In an outer-rotor motor, this part joins the magnet ring to the shaft. Zero is the shaft collar on which it rests, forward positive, in mm.

The shaft is 7.03 across with two flats 6 apart, from 0 to 4.9. Ahead of it is a pinion 5.84 across, over which the part must pass.

The steel magnet ring is 46.6 inside, opening to 47.2 from 2.3 to 4.8. It holds 28 magnets, 4.2 wide and 1.5 thick, whose front ends lie at 1.2; they need even spacing and an end stop.

The stator is 43 across, and its coils reach 2.85. Its boss, 23.95 across and 19.6 inside, ends at 0.7. A bearing of 10 bore spans 5.4 to 9.4 and must slide on; a spring washer fills 4.8 to 5.4 behind it.

Torque peaks at 0.76 N m, speed at about 2,100 rpm on 24 V. Low inertia matters. 10,000 a year.

The air gap depends on rim, bearing journal and bore sharing one axis. The broach cuts away all of the turned 5.7 mm pilot and can wander, so the bore is finished first, and rim and journal are then finish-turned in one chucking on a mandrel that fills it. I use 7075-T6: it is light, and being non-magnetic it does not short the magnets that it touches.

The rim is 47.28 mm, a press fit in the steel ring. Below it, a comb of 28 slots 1.2 mm deep spaces the magnets and stops their ends, so gluing needs no separate jig for pitch.

The web is 1.2 mm thick outside and 2 mm near the hub, and passes 0.75 mm above the coils. Six windows between spokes 5 mm wide take out mass where it adds inertia.

The bore is broached with two flats 6 mm apart. These carry the torque without relying on the press fit, and still let the 5.84 mm pinion through. The journal is 9.99 mm, so the bearing can slide under its spring.

The model, in FreeCAD:

```python
"""Rotor disc."""

import math
import FreeCAD as App
import Part
from FreeCAD import Vector

COVER_H = 6.6
PLATE_H = 4.8
BARREL_H = 28.8
FRONT_H = 4.8
EDGE = 0.3  # outer edges and lead-ins
BREAK = 0.2
RIM_PRESS = 0.08
GLUE_GAP = 0.05
Z_PLATE = COVER_H
Z_BARREL = Z_PLATE + PLATE_H
Z_FRONT = Z_BARREL + BARREL_H
Z_FACE = Z_FRONT + FRONT_H
LIP_T = 1.5
OUT_W = 5
BACK_W = 4
NOSE_BORE = 10
WAVE_H = 0.6
Z_SNAP = Z_FACE - LIP_T
Z_OUT_BEARING = Z_SNAP - OUT_W
CAGE_L = 8
SHIM_T = 0.2
END_PLAY = 0.1
SHOULDER_T = 0.5
HUB_RECESS = 1
Z_WEB = Z_OUT_BEARING - SHOULDER_T
Z_POST = Z_WEB + HUB_RECESS - CAGE_L - 2 * SHIM_T - END_PLAY
Z_BACK_BEARING = Z_POST - BACK_W
STATOR_OD = 43
SEAT_H = 1.4
Z_STACK = Z_BARREL + SEAT_H
POLES = 28
AIR_GAP = 0.3
MAGNET_T = 1.5
MAGNET_W = 4.2
MAGNET_H = 9.5
YOKE_ID = STATOR_OD + 2 * (AIR_GAP + MAGNET_T)
DISC_D = 47.2
DISC_T = 1.2
DISC_RIM_H = 2.5
COMB_BORE, COMB_PLAY, FINGER_H = 43.8, 0.2, 1.2  # the comb spaces the magnets and stops their ends
CENTRE_WEB_D, CENTRE_WEB_T = 26, 2
HUB_OD = 10
HUB_BORE = 7
HUB_FLATS = 6
HUB_PILOT = 5.7
HUB_LEAD = 0.8
NOSE_PLAY = 0.01  # g6: the pilot bearing slides under its spring
SPOKES, SPOKE_W, WINDOW_IN, WINDOW_OUT, WINDOW_FILLET = 6, 5, 13.5, 21.5, 2.2
Z_ROTOR_TOP = Z_BACK_BEARING - WAVE_H
Z_DISC = Z_STACK + MAGNET_H - FINGER_H
ORIGIN, AXIS_Z = Vector(0, 0, 0), Vector(0, 0, 1)


def polar(radius, angle):
    return Vector(radius * math.cos(math.radians(angle)), radius * math.sin(math.radians(angle)), 0)


def spaced(count):
    return [k * 360 / count for k in range(count)]


def profile(base, *corners):
    """Points (radius, height above base) of a turned section, from corners (diameter, level, chamfer)."""
    plain = [(corner[0] / 2, corner[1] - base) for corner in corners]
    points = []
    for k, (here, corner) in enumerate(zip(plain, corners)):
        if len(corner) == 2:
            points.append(here)
            continue
        for there in (plain[k - 1], plain[(k + 1) % len(plain)]):
            points.append(tuple(a + (b - a) * corner[2] / math.dist(here, there) for a, b in zip(here, there)))
    return [(round(r, 4), round(z, 4)) for r, z in points]


def section(points):
    corners = [Vector(r, 0, z) for r, z in points]
    return Part.Face(Part.makePolygon(corners + corners[:1]))


def radial_slots(diameter, angles, width, length, height):
    """Slots that run outward from a circle."""
    slot = Part.makeBox(length, width, height, Vector(diameter / 2, -width / 2, 0))
    return [slot.rotated(ORIGIN, AXIS_Z, angle) for angle in angles]


DISC_PROFILE = profile(
    Z_DISC, (HUB_PILOT, Z_DISC, HUB_LEAD), (YOKE_ID - COMB_PLAY, Z_DISC), (YOKE_ID - COMB_PLAY, Z_ROTOR_TOP - DISC_RIM_H),
    (DISC_D + RIM_PRESS, Z_ROTOR_TOP - DISC_RIM_H, BREAK), (DISC_D + RIM_PRESS, Z_ROTOR_TOP), (NOSE_BORE - NOSE_PLAY, Z_ROTOR_TOP),
    (NOSE_BORE - NOSE_PLAY, Z_POST, EDGE), (HUB_PILOT, Z_POST))


def hub_bore(height):
    flats = Part.makeBox(HUB_FLATS, HUB_OD, height, Vector(-HUB_FLATS / 2, -HUB_OD / 2, 0))
    return Part.makeCylinder(HUB_BORE / 2, height).common(flats)


def window(height):
    """The opening between two spokes, along +x."""
    inner, outer = [180 / SPOKES - math.degrees(math.asin(SPOKE_W / 2 / r)) for r in (WINDOW_IN, WINDOW_OUT)]
    a, b = polar(WINDOW_IN, -inner), polar(WINDOW_OUT, -outer)
    c, d = polar(WINDOW_OUT, outer), polar(WINDOW_IN, inner)
    outline = Part.Wire([
        Part.LineSegment(a, b).toShape(),
        Part.Arc(b, Vector(WINDOW_OUT, 0, 0), c).toShape(),
        Part.LineSegment(c, d).toShape(),
        Part.Arc(d, Vector(WINDOW_IN, 0, 0), a).toShape(),
    ])
    solid = Part.Face(outline).extrude(Vector(0, 0, height))
    upright = [e for e in solid.Edges if e.BoundBox.ZLength > height / 2]
    return solid.makeFillet(WINDOW_FILLET, upright)


top = Z_ROTOR_TOP - Z_DISC
part = section(DISC_PROFILE).revolve(ORIGIN, AXIS_Z, 360)
part = part.cut(hub_bore(Z_POST - Z_DISC))
for inside, web in ((HUB_OD, CENTRE_WEB_T), (CENTRE_WEB_D, DISC_T)):  # room for the stator
    room = Part.makeCylinder(COMB_BORE / 2, top - web).cut(Part.makeCylinder(inside / 2, top - web))
    part = part.cut(room)
part = part.cut(radial_slots(COMB_BORE - MAGNET_T, spaced(POLES), MAGNET_W + GLUE_GAP, MAGNET_W, FINGER_H))
opening = window(top)
part = part.cut([opening.rotated(ORIGIN, AXIS_Z, angle) for angle in spaced(SPOKES)])

result = part.removeSplitter()
Part.show(result)
```
